- Joins a drone motor's rotating bell to its propeller hub, and holds both on the fixed base.
- Heights in mm from the motor's seat on the arm, along the axis.
- Bearings: two, bore 4, inner rings 5.6 outside; their outermost faces at −2.5 and 17.7.
- Bell: bore 5.00 from 18.2 to 21; it must turn with the shaft.
- Hub: rocks on a hardened 2 mm cross pin at 25.5, which must sit tight in the shaft. The hub's slot is 5.05 wide along the pin; its two bushes on the pin stand into the slot, with their inner faces 5.00 apart. The hub's top is at 29.5.
- Retaining clip under the lower bearing: DIN 6799, size 3.2.
- Loads: 10.3 N upward, 0.25 N m peak from bell to pin, up to 6,300 rpm.
- Works in rain, without paint or grease.
- 80,000 a year, four to a drone.

At 80,000 a year, turning each shaft from bar would waste time and steel. I head it cold from stainless wire, roll the clip groove, and grind only the journal and the bell's seat.

The journal is 4 mm, for both bearings. Above it, a 5.6 mm collar, 0.5 mm thick, sits between the upper bearing and the bell and sets the bell's height.

The bell's seat is 5.02 mm, a 0.02 mm press in the 5.00 bore. The head above is 4.9 mm, so the bell slides over it freely, and the hub's slot clears it by 0.15 mm in all and the hub's bushes by 0.10 mm.

The cross hole is reamed to 1.99 mm, so the 2 mm pin is tight and the hub moves on the pin instead of wearing the shaft.

Thrust leaves through the clip. Its groove leaves 3.2 mm of steel, 8 mm², so 10.3 N makes only 1.3 MPa.

CAD program (CadQuery, mm):

```python
"""Motor shaft."""

import cadquery as cq

POD_TOP_Z = 178  # motor seats
TEETER_Z = 203.5
MOTOR_H = 20
TUBE_TOP = 16.7
PILOT_H = 1.5
TEETER_BORE = 1.99


def turned(*profile):
    """A piece revolved about Z from its profile of (radius, z)."""
    return cq.Workplane("XZ").polyline(profile).close().revolve(360, (0, 0, 0), (0, 1, 0))


BELL_ROOF_Z = 18.2
SHAFT_OUTSIDE = [(2.15, 29.3), (2.45, 29), (2.45, MOTOR_H + 1.2), (2.51, MOTOR_H + 1), (2.51, BELL_ROOF_Z), (2.8, BELL_ROOF_Z), (2.8, TUBE_TOP + 1)]
SHAFT_JOURNAL = [(1.7, -4.4), (2, -4.1), (2, TUBE_TOP + 1)]
CLIP_Z, CLIP_GROOVE = -PILOT_H - 1, (1.6, 0.65)  # DIN 6799 size 3.2

radius, width = CLIP_GROOVE
shaft = turned(
    (0, SHAFT_OUTSIDE[0][1]),
    *SHAFT_OUTSIDE,
    SHAFT_JOURNAL[2],
    (2, CLIP_Z),
    (radius, CLIP_Z),
    (radius, CLIP_Z - width),
    (2, CLIP_Z - width),
    *SHAFT_JOURNAL[1::-1],
    (0, SHAFT_JOURNAL[0][1]),
)
teeter_bore = (
    cq.Workplane("XZ", origin=(0, 0, TEETER_Z - POD_TOP_Z))
    .circle(TEETER_BORE / 2)
    .extrude(4, both=True)
)

result = shaft.cut(teeter_bore)
```
